Background: a small screw fixes each propeller of a toy quadcopter to its shaft. The cap covers the screw and gives the rotor a centre that reads as bright metal. Heights are from the shoulder of the propeller's hub, 9.8 mm across.
- Plastic spigot on the hub: 4 mm high, with six ribs 0.8 mm wide. They measure 7.3 mm across at 3.6 mm and widen downward by 1° per side.
- Screw head: reaches 3.5 mm from the axis at 1.9 mm height.
- Shaft end: 3.6 mm high.
- It spins at 5,100 rpm, must stay on without glue, and must come off by hand so that the propeller can be changed.
- 400,000 are needed each year.

The bright look points to chrome on ABS, which plates well. A fully round form keeps the cap in balance and lets a simple two-plate mould make it.

The bore follows the spigot's 1° taper and is 0.08 mm smaller than its ribs. It wedges in the last part of the push and lets go soon after the first pull. It narrows to 7.21 mm at 4 mm depth, and a 0.3 mm chamfer at the mouth finds the ribs. The screw head stays inside it.

Outside, the cap is 9.5 mm across, just within the hub's shoulder, and 7.6 mm high. The skirt is almost straight for 3 mm and then runs into a dome. Walls of about 1 mm run throughout.

The part in OpenSCAD (millimetres):

```openscad
// Hub cap.

$fn = 96;

WALL = 1.0;
DRAFT = 0.6;
GRIP = 0.09;
HUB_TOP = 2.6;
SPIGOT_D = 7.3; SPIGOT_TOP = 6.6; TAPER = 1;  // the cap wedges on its crush ribs
CAP_D = 9.5; CAP_H = 7.6; CAP_SKIRT = 3;

function flare(root, tip, draft = DRAFT) = 2 * abs(tip - root) * tan(draft);

// v stretched until its coordinates add up to those of the given speed
function scaled(v, speed) =
    v * (abs(speed.x) + abs(speed.y)) / (abs(v.x) + abs(v.y));

// point at t = 0..1 of a cubic from p to q, with end derivatives u and v
function cubic(p, q, u, v, t) =
    (1 + 2 * t) * pow(1 - t, 2) * p + t * pow(1 - t, 2) * u
    + t * t * (3 - 2 * t) * q + t * t * (t - 1) * v;

// smooth curve through a, b and c, leaving along ta and arriving along tc
function spline(a, b, c, ta, tc, steps = 32) =
    let (
        h = norm(b - a),
        k = norm(c - b),
        d = (b - a) / h,
        e = (c - b) / k,
        bend = (e - d) / (h + k),
        u = scaled(ta, d - h * bend),
        w = scaled(tc, e + k * bend),
        v = (3 * (d / h + e / k) - u / h - w / k) / (2 / h + 2 / k)
    )
    concat(
        [for (i = [0 : steps - 1]) cubic(a, b, h * u, h * v, i / steps)],
        [for (i = [0 : steps]) cubic(b, c, k * v, k * w, i / steps)]
    );

r = CAP_D / 2;
bore = (SPIGOT_D - GRIP) / 2;
depth = SPIGOT_TOP - HUB_TOP;

module cap() {
    rotate_extrude()
        polygon(concat(
            [[bore + flare(0.3, depth, TAPER) / 2, 0.3], [bore + 0.25, 0], [r, 0]],
            spline([r - 0.1, CAP_SKIRT], [3.4, CAP_H - 1.4], [0, CAP_H],
                   [-0.03, 1], [-1, 0]),
            spline([0, CAP_H - WALL], [2.6, CAP_H - 2], [bore, depth],
                   [1, 0], [0.3, -1])
        ));
}

cap();
```
